Each wheel of a lunar rover runs under a half-round fender made of two ASA shells, which meet in a seam above the middle of the tread. This part joins them from inside, eight a year. At the seam the shells' inner radius is 417 mm, and it shrinks by 3° toward either side; the tyre below has a radius of 400 mm. One shell is fixed to the wheel's leg by four screws from the leg's side, so that the whole fender and the wheel come off together for work on the wheel, while the other, about 0.8 kg, hangs on this joint alone.

Screws along the seam would stand in the narrow space over the tyre and start cracks in the shells. A glued strap spreads the load over the full half circle. I make it of ASA too, so that it bonds well to the shells and shrinks with them in the cold. For work on the wheel the joint stays whole: the four screws are undone from the leg's side, the fender comes off with the wheel and is then lifted off it.

It is 30 mm wide, nearly 15 mm of overlap on each shell. Over a length of about 1,300 mm that is some 19,000 mm² of glue for a shell of 0.8 kg.

The shells' 3° taper closes in by 15 × tan 3° = 0.8 mm at the strap's edges. So I give the strap an outer radius of 416.2 mm: its edges touch, and the middle keeps 0.8 mm for glue. At 2 mm thick it stays 14 mm clear of the tyre. A strip is cut from sheet and bent hot over a simple form.

The model, in CadQuery:

```python
"""Fender strap."""

import cadquery as cq

FENDER_R = 420
FENDER_T = 3

STRAP_R, STRAP_T, STRAP_W = FENDER_R - FENDER_T - 0.8, 2, 30
STRAP_INNER_R = STRAP_R - STRAP_T

strap = (  # bonded under the seam
    cq.Workplane("XY", origin=(0, 0, -STRAP_W / 2))
    .moveTo(0, -STRAP_R)
    .threePointArc((STRAP_R, 0), (0, STRAP_R))
    .lineTo(0, STRAP_INNER_R)
    .threePointArc((STRAP_INNER_R, 0), (0, -STRAP_INNER_R))
    .close()
    .extrude(STRAP_W)
)

result = strap
```
